The back of a prosthetic hand needs a cover that looks like a hand and comes off for service. Datum: the wrist's axis; x to the fingers, y to the thumb, z to the back.

- Four drive cases, 12.4 mm wide, with round noses of 16.4 mm radius, at (74, 33.3, -6), (80, 12, -6), (72.5, -8.3, -7.5), (67, -27.5, -9), fanned 8, -1, -7, -16 degrees. Fingers turn in front of them. A 10 mm motor runs back from each case, 11 mm above its point, to 49.2 mm behind it. In a fist, each finger's 2.5 mm shear pin stands 4.8 mm under that point, and is pushed out sideways to be changed.
- A circuit board's top is at z 12; cables reach about z 14.5.
- The palm's cover meets it at z -6.5, but ends 2.6 mm behind the noses' axes; ahead of that the shell comes down past the seam. On the little finger's side a lip of the cover stands up inside the shell. Near the thumb, x 18.7 to 30.3, that cover has a slot open to the seam, in which the thumb's root swings.
- M2 screws come up from the palm at (60.5, 2.8) to z 7 and at (56.4, -14.7) to z 5.5, through a metal frame whose top is at z 3 there. M2.5 screws enter from the wrist at y ±16.2, z -1.6. Between them the wrist's neck, 26 mm wide and 19 mm high, runs in through the end wall.
- A switch board, 22 by 21 mm, sits near (37, 0.5) under a soft key.
- Splashes, knocks. 150 a year; no injection mould.

The seam lip, the screw holes in the end wall and the little finger's side, which turns in toward the seam, would ask a mould for side cores. Printing in PA12 powder takes them as they are, so the shell is printed and painted matte black.

The skin is 1.6 mm thick and rises in a ridge over each drive, which keeps the hand low between them. Round the drive cases I leave 0.25 mm. The rims that face the turning fingers are rounded by 0.8 mm, so that they don't pinch.

On the back is a recess with its floor at z 16.4. It takes the switch board and the soft key, and the 1.1 mm floor still clears the cables below. Two bosses for the switch board's screws hang under it to z 13, at (40, -8.2) and (26.3, 7.9), so the cables must pass beside them, and the circuit board, 1 mm below, must be bare there.

Against splashes, a lip 1.3 mm thick hangs 1.8 mm behind the seam on the thumb's side, and an apron runs down to z -17 and shuts the slot that far. Below it the slot stays open for the thumb's root, and splashes can still get in there, so the circuit boards inside must be varnished.

The palm's screws end in heat-set inserts in 5 mm bosses, because threads cut in nylon would wear out with repeated service. The two wrist screws pass through plain holes in the end wall.

CAD program (CadQuery, mm):

```python
"""Back shell."""

import math
import cadquery as cq

KNUCKLES = {"index": (74, 33.3, -6, 8), "middle": (80, 12, -6, -1), "ring": (72.5, -8.3, -7.5, -7), "little": (67, -27.5, -9, -16)}  # x, y, z, fan
FINGERS = list(KNUCKLES)
SWING_AXIS = (26, -19.5)  # y, z
THUMB_X = 23.5
PALM = [(12, -21.5, 26.5, -15, 19.5, 3.1, 2), (20, -25.5, 30, -16.5, 21, 2.9, 2), (32, -29.5, 32.5, -18.3, 21.5, 2.8, 1), (44, -31.5, 33, -18.3, 21.1, 2.7, 0), (54, -32.5, 33, -17.8, 19.2, 2.5, -1),
        (62, -31, 33, -16.8, 15, 2.5, -2), (70, -28, 33, -14.5, 9, 2.6, -3), (78, -27, 33, -10, 2, 2.6, -3), (92, -30, 34, -5.5, -0.5, 2.6, -3)]
RIDGE = [(-70, 2, 7, 13, 10), (-52, 6.9, 0, 18.1, 11), (-34, 7.2, -1, 18.2, 11), (-23, 7.8, -6, 18.7, 10.5), (-14, 8.6, -7.6, 19.3, 9), (-5, 9.1, -7, 19, 7.2), (2, 9.3, -5.5, 18, 6.2), (9, 9.1, -3.8, 15.6, 5.8),
         (14, 8.8, -3.6, 14.6, 5.8), (28, 8.8, -3.6, 14.6, 5.8)]
RIDGE_RISE = {"index": 0, "middle": 5.5, "ring": 5, "little": 3.5}  # of the knuckle's crown, over the rows
CROWN = [(-50, 0), (-28, 0.8), (-11, 1), (-1, 0.55), (9, 0), (28, 0)]  # share of that rise
BALL = [(12, 14, -27.2, -2, 2.4, 3, 18.5), (22, 16, -28.4, 6.5, 2.3, 3.4, 19.8), (33, 19.2, -29.6, 8, 2.1, 3.2, 22.2), (42, 20.2, -30, 6.5, 2.1, 3, 22.8), (48, 19.2, -28.6, 5, 2.2, 2.7, 22.8),
        (55, 17.6, -22.6, 3.5, 2.2, 2.5, 23.1), (70, 16.2, -17, 1, 2.2, 2.4, 24)]
GAP = 0.25  # round what moves in a printed piece
SHELL_WALL, SHELL_REAR, SHELL_SEAM, BLEND = 1.6, PALM[0][0], -6.5, 4
REAR_FACE = SHELL_REAR + SHELL_WALL  # inside the end wall
SLEEVE_REAR = 9
MOUTH_RIM = 0.8
ROOM_FRONT = -8.4  # from each knuckle's axis
LANES = {"index": (-11.3, 25), "middle": (-11, 11), "ring": (-10.4, 10.6), "little": (-25, 10.4)}  # each finger's share of the palm's width
CLEFT_ROOT, CLEFT_HALF = 7, 9  # from the axis of the shorter neighbour, and from each finger's middle
PANEL_Y = 0.5
PANEL_ROOT = 14.5
PANEL_WIDEST = (37, 19.5)
PANEL_END = 58
PANEL_FLOOR = 16.4
PANEL_LEDGE = 1.1
SHELL_SCREWS = [(60.5, 2.8), (56.4, -14.7)]  # x, y
BOSS_D = 5
THUMB_SLOT, APRON_END = (THUMB_X - 4.8, THUMB_X + 6.8), -17  # the slot runs up to the seam, and an apron of the back shell shuts it down to that level
SEAM_LIP = (15, 53, 1.3, 1.8)  # behind the seam: from x, to x, thick, high
MODULE = 0.6
TEETH = 24
SHIFT = 0.5
WORM_D = 7
CENTRES = (MODULE * TEETH + WORM_D) / 2 + SHIFT * MODULE
WHEEL_ROOM = 8.7
SHEAR_AT = 4.8
SHEAR_D = 2.5
SHEAR_LONG = 6.6
HOUSING_HALF, HOUSING_R, HOUSING_EDGE, HOUSING_LEAN = 6.2, 16.4, 6, 4
HOUSING_REAR = -14
HOUSING_FOOT = -0.5
HEEL_END, HEEL_TOP = (-16.5, 1.2), 4  # the drive case's foot runs on behind the case
FRAME_HALF = 3.3
CHANNEL_HALF = 4.45
SEAT_THICK = 3.5
SEAT_FRONT = -8.8
RIB_LOW = 3
SWITCH_AT = (37, PANEL_Y)
SWITCH_SCREWS = [(3, -8.7), (-10.7, 7.4)]
NECK_R = 9.5
NECK_HALF = 13
EAR_SCREW = (16.2, -1.6)
CLEAR = {2: 2.4, 2.5: 2.9, 3: 3.1}


def block(x0, x1, y0, y1, z0, z1):
    return cq.Workplane(origin=(x0, y0, z0)).box(x1 - x0, y1 - y0, z1 - z0, centered=False)


def profile(points, y0, y1):
    """A polygon of x and z, from y0 to y1."""
    return cq.Workplane("XZ", origin=(0, y1, 0)).polyline(points).close().extrude(y1 - y0)


def polar(r, angle, centre=(0, 0)):
    return centre[0] + r * math.cos(math.radians(angle)), centre[1] + r * math.sin(math.radians(angle))


def tangent(point, r, side, centre=(0, 0)):
    """Where a line from the point touches the circle, on its left (1) or right (-1) as seen from the centre."""
    dx, dy = point[0] - centre[0], point[1] - centre[1]
    return polar(r, math.degrees(math.atan2(dy, dx) + side * math.acos(r / math.hypot(dx, dy))), centre)


def eased(rows, x):
    """The row at x, on curves that pass through the given rows and never overshoot them."""
    k = min(max(sum(r[0] <= x for r in rows) - 1, 0), len(rows) - 2)
    rate = lambda i: [(v - u) / (rows[i + 1][0] - rows[i][0]) for u, v in zip(rows[i], rows[i + 1])]
    slope = lambda i: [2 * p * q / (p + q) if p * q > 0 else 0 for p, q in zip(rate(max(i - 1, 0)), rate(min(i, len(rows) - 2)))]
    h = rows[k + 1][0] - rows[k][0]
    t = min(max((x - rows[k][0]) / h, 0), 1)
    return [(1 + 2 * t) * (1 - t) ** 2 * a + t * (1 - t) ** 2 * h * p + t * t * (3 - 2 * t) * b + t * t * (t - 1) * h * q for a, b, p, q in zip(rows[k], rows[k + 1], slope(k), slope(k + 1))][1:]


def closed_curve(points):
    return cq.Wire.assembleEdges([cq.Edge.makeSpline([cq.Vector(*p) for p in points], periodic=True, parameters=list(range(len(points) + 1)))])


def limb(rows, dome, wall=0.0, start=None, tip=0.2, seam=100):
    """A smooth solid along x through the rows, or the room inside its wall. dome rounds the far end over that length, down to the share tip."""
    x0, x1 = rows[0][0] if start is None else start, rows[-1][0] - dome
    count = max(round((x1 - x0) / 2.5), 3)
    stations = [(x0 + (x1 - x0) * k / count, 1) for k in range(count + 1)]
    stations += [(x1 + (dome - wall) * math.sin(math.radians(a)), tip + (1 - tip) * math.cos(math.radians(a))) for a in (25, 45, 62, 76, 86)]
    sections = []
    for x, share in stations:
        half, z0, z1, above, below, y = eased(rows, x)
        points = []
        for k in range(24):
            c, s = polar(1, seam + 15 * k)
            n = above if s > 0 else below
            r = share * (abs(c) ** n + abs(s) ** n) ** (-1 / n)
            points.append((x, y + (half - wall) * r * c, (z0 + z1) / 2 + ((z1 - z0) / 2 - wall) * r * s))
        sections.append(closed_curve(points))
    return cq.Solid.makeLoft(sections)


def outside(y, z, y0, y1, z0, z1, n, mid):
    """How far a point lies outside one rounded lobe of the palm's section."""
    a, b = (y1 - y0) / 2, z1 - mid if z > mid else mid - z0
    u, v = abs(y - (y0 + y1) / 2) / a + 1e-9, abs(z - mid) / b + 1e-9
    r = (u ** n + v ** n) ** (1 / n)
    return (r - 1) / math.hypot((u / r) ** (n - 1) / a, (v / r) ** (n - 1) / b)


def palm_section(x, wall):
    """The palm and its four ridges, blended into one outline."""
    palm, ridges, lines = eased(PALM, x), [], []
    for finger, (kx, ky, kz, fan) in KNUCKLES.items():
        half, z0, z1, mid = eased(RIDGE, x - kx)
        y, rise = ky + (x - kx) * math.tan(math.radians(fan)), RIDGE_RISE[finger] * eased(CROWN, x - kx)[0]
        ridges.append((y - half - rise / 5, y + half + rise / 5, kz + z0, kz + z1 + rise, kz + mid))
        lines.append(y * eased([(12, 0.65), (66, 1), (92, 1)], x)[0])
    blend = eased([(12, 1), (40, 2), (56, BLEND), (66, BLEND), (80, 1.5), (92, 1.5)], x)[0]

    def height(y, z):
        d = outside(y, z, *palm[:4], palm[4] + (0.3 if z < palm[5] else 0), palm[5])  # flatter on the palm's side
        for *box, mid in ridges:
            e = outside(y, z, *box, 2.15 if z > mid else 2.8, mid)
            d = min(d, e) - max(blend - abs(d - e), 0) ** 2 / (4 * blend)
        return d + wall

    def skin(y, angle):
        inner, outer = 0, 45
        for _ in range(18):
            r = (inner + outer) / 2
            inner, outer = (r, outer) if height(*polar(r, angle, (y, -3))) < 0 else (inner, r)
        return (x, *polar(r, angle, (y, -3)))

    back = [a + (b - a) * k / 7 for a, b in zip(lines, lines[1:]) for k in range(7)]
    front = [a + (b - a) * k / 5 for a, b in zip(lines[::-1], lines[-2::-1]) for k in range(5)]
    turns = (0, 17, 33, 50, 67, 84, 101, 117, 132, 145, 157, 169)
    return closed_curve([skin(lines[0], a - 90) for a in turns] + [skin(y, 90) for y in back] + [skin(lines[-1], 270 - a) for a in (180, *turns[:0:-1])] + [skin(y, -90) for y in front])


def palm_skin(wall=0.0, start=SHELL_REAR, end=PALM[-1][0]):
    count = round((end - start) / 4)
    return cq.Solid.makeLoft([palm_section(start + (end - start) * k / count, wall) for k in range(count + 1)])


def knuckle(finger):
    x, y, z, fan = KNUCKLES[finger]
    return cq.Location((x, y, z), (0, 0, 1), fan)


def at_knuckle(finger, part):
    """The part, moved from the origin into a finger's frame."""
    return cq.Workplane(obj=part.val().moved(knuckle(finger)))


def beside(finger, x, y):
    """A point of the plan, given in a finger's frame."""
    return (knuckle(finger) * cq.Location((x, y, 0))).toTuple()[0][:2]


def round_nose(r, half, edge, back, lean=HOUSING_LEAN):
    """The knuckle's shape: an arc about the wheel's axis that runs on to the rear, with round edges."""
    crown = polar(r, 90 - lean)
    return (
        cq.Workplane("XZ", origin=(0, half, 0))
        .moveTo(r, 0)
        .threePointArc(polar(r, (90 - lean) / 2), crown)
        .lineTo(back, crown[1] + (crown[0] - back) * math.tan(math.radians(lean)))
        .lineTo(back, -r)
        .lineTo(r, -r)
        .close()
        .extrude(2 * half)
        .edges()
        .filter(lambda e: abs(e.Center().y) > half / 2 and e.Center().x > back + 1 and e.Center().z > 1 - r)
        .fillet(edge)
    )


def panel_room(z, grow, high):
    """Square toward the wrist, an ellipse toward the fingers."""
    x, long, wide = PANEL_WIDEST[0], PANEL_END - PANEL_WIDEST[0] + grow, PANEL_WIDEST[1] + grow
    corner = (SHELL_REAR - 1 - x, PANEL_ROOT + grow)
    u, v = tangent((corner[0] / long, corner[1] / wide), 1, -1)
    angle = math.degrees(math.atan2(v, u))
    return (
        cq.Workplane(origin=(x, PANEL_Y, z))
        .ellipseArc(long, wide, -angle, angle, startAtCurrent=False)
        .lineTo(*corner)
        .lineTo(corner[0], -corner[1])
        .close()
        .extrude(high)
    )


def palm_shell():
    """The whole skin of the palm, hollowed for what it holds."""
    front, pin_way, reach = SLEEVE_REAR - GAP, SHEAR_D / 2 + GAP - SHEAR_AT, FRAME_HALF + SHEAR_LONG + 1.6
    seat = HOUSING_FOOT - SEAT_THICK

    room = cq.Workplane(obj=palm_skin(SHELL_WALL, REAR_FACE, 74)).union(limb(BALL, 12, SHELL_WALL, start=REAR_FACE))
    drive_base = block(HEEL_END[0] + 0.6, 0, -HOUSING_HALF, HOUSING_HALF + 0.3, seat - 20, seat).edges("|Z").fillet(3.2)
    pin_wall = block(-SHEAR_D - 1, 15, -reach - 1, reach + 1, -20, pin_way + 0.8)
    for finger, (y0, y1) in LANES.items():
        room = room.cut(at_knuckle(finger, block(ROOM_FRONT, 40, y0, y1, -30, 30)))
        room = room.cut(at_knuckle(finger, drive_base))  # solid under each drive
        room = room.cut(at_knuckle(finger, pin_wall))
    room = room.cut(block(0, PANEL_END + 1.3, -40, 40, PANEL_FLOOR - PANEL_LEDGE, PANEL_FLOOR - PANEL_LEDGE + 10))
    room = room.cut(cq.Workplane(origin=(*SWITCH_AT, PANEL_FLOOR - 3.4)).pushPoints(SWITCH_SCREWS).circle(1.9).extrude(5))
    room = room.cut(cq.Workplane(origin=(0, 0, RIB_LOW)).pushPoints(SHELL_SCREWS).circle(BOSS_D / 2).extrude(20))

    mouths = cq.Workplane()
    for finger, (y0, y1) in LANES.items():
        mouth = profile([(front, 30), (front, 1), (4, -7), (-6.6, -8.6), (-6.6, -30), (50, -30), (50, 30)], y0, y1)
        mouths = mouths.union(at_knuckle(finger, mouth))
        mouths = mouths.union(at_knuckle(finger, block(15.5, 50, y0 - 4, y1 + 4, -30, 30)))
    for ulnar, radial in zip(FINGERS[:0:-1], FINGERS[-2::-1]):  # the cleft between two knuckles
        x = min(KNUCKLES[ulnar][0], KNUCKLES[radial][0]) + CLEFT_ROOT
        sides = [[beside(f, ahead - KNUCKLES[f][0] + side * CLEFT_HALF * polar(1, KNUCKLES[f][3])[1], side * CLEFT_HALF) for ahead in (x, 110)] for f, side in ((ulnar, 1), (radial, -1))]
        cleft = (
            cq.Workplane(origin=(0, 0, -40))
            .polyline([sides[0][0], sides[0][1], sides[1][1], sides[1][0]])
            .close()
            .extrude(80)
            .edges("|Z")
            .filter(lambda e: e.Center().x < 95)
            .fillet(1)
        )
        mouths = mouths.union(cleft)

    shell = (
        cq.Workplane(obj=palm_skin())
        .union(limb(BALL, 12))
        .cut(mouths)
        .edges()
        .filter(lambda e: e.geomType() == "BSPLINE" and min(v.X for v in e.Vertices()) > BALL[-1][0] and e.positionAt(0.5).z > SHELL_SEAM / 2)
        .fillet(MOUTH_RIM)
        .cut(room)
    )

    half, frame = HOUSING_HALF + GAP, FRAME_HALF + GAP
    socket = (  # round each gear housing
        round_nose(HOUSING_R + GAP, half, HOUSING_EDGE + 0.2, HOUSING_REAR - 0.3)
        .cut(profile([(-20, -4.25), (SEAT_FRONT + GAP, -4.25), (-4, -3.75), (20, -3.75), (20, -20), (-20, -20)], -10, 10))
        .union(block(HEEL_END[0] - 0.3, 0, -half, half, seat, HEEL_TOP))
        .union(profile([(-WHEEL_ROOM, 0), (-WHEEL_ROOM, -3), (-5.4, -4.4), (-5.4, -20), (15, -20), (15, 0)], -frame, frame))
        .union(block(-SHEAR_D, 15, -reach, reach, -20, pin_way))  # the shear pin's way out
        .union(block(-1, 15, -CHANNEL_HALF - 0.1, CHANNEL_HALF + 0.1, -20, 0))  # for the links
    )
    for finger in FINGERS:
        shell = shell.cut(at_knuckle(finger, socket))
    return shell.cut(block(0, REAR_FACE + 0.5, -NECK_HALF - 0.2, NECK_HALF + 0.2, -NECK_R - 0.2, NECK_R + 0.2))


def seam_lip(palm, rim):
    """Keeps splashes out of the seam: it grows from this cover's wall, and stands down inside the other's."""
    x0, x1, thick, high = SEAM_LIP
    stations = [x0 + (x1 - x0) * k / 12 for k in range(13)]

    def wall(x, z):
        """The inside of the wall on the thumb's side."""
        ray = cq.Edge.makeLine(cq.Vector(x, 0, z), cq.Vector(x, 60, z))
        return sorted(v.Y for v in ray.intersect(palm.val()).Vertices())[-2]

    def band(a, b):
        a, b = list(zip(stations, a)), list(zip(stations, b))
        return cq.Workplane(origin=(0, 0, rim)).spline(a).lineTo(*b[-1]).spline(b[::-1]).close()

    near, far = [wall(x, rim) for x in stations], [wall(x, rim - high) for x in stations]
    face, back = ([min(pair) - off for pair in zip(near, far)] for off in (GAP, GAP + thick))
    root = [y + 0.5 for y in near]
    return band(back, root).extrude(1.2).union(band(back, face).extrude(-high))


palm, rim, (x0, x1) = palm_shell(), SHELL_SEAM + 0.1, THUMB_SLOT
lip = seam_lip(palm, rim)

below = block(-10, 110, -60, 60, rim - 40, rim).cut(block(x0 + 0.2, x1 - 0.2, SWING_AXIS[0], 50, APRON_END, rim))
for finger, (y0, y1) in LANES.items():  # beside each knuckle the back shell comes down past the seam
    below = below.cut(at_knuckle(finger, block(0.1 - SHEAR_D, 30, y0, y1, CENTRES - 30, CENTRES)))

shell = palm.cut(below).union(lip).cut(panel_room(PANEL_FLOOR, 0.25, 10))
shell = shell.cut(
    block(SWITCH_AT[0] + 2, PANEL_END - 8, SWITCH_AT[1] - 4, SWITCH_AT[1] + 4, PANEL_FLOOR - 2, PANEL_FLOOR).edges("|Z").fillet(1)
)  # for the switch's lead and its plug
shell = shell.cut(cq.Workplane(origin=(*SWITCH_AT, PANEL_FLOOR)).pushPoints(SWITCH_SCREWS).circle(0.65).extrude(-3.6))
shell = shell.cut(cq.Workplane(origin=(0, 0, RIB_LOW)).pushPoints(SHELL_SCREWS).circle(1.5).extrude(6.6))  # heat-set insert M2
shell = shell.cut(
    cq.Workplane("YZ", origin=(REAR_FACE - SHELL_WALL - 0.5, 0, EAR_SCREW[1]))
    .pushPoints([(-EAR_SCREW[0], 0), (EAR_SCREW[0], 0)])
    .circle(CLEAR[2.5] / 2)
    .extrude(2 * SHELL_WALL + 1)
)

result = shell
```
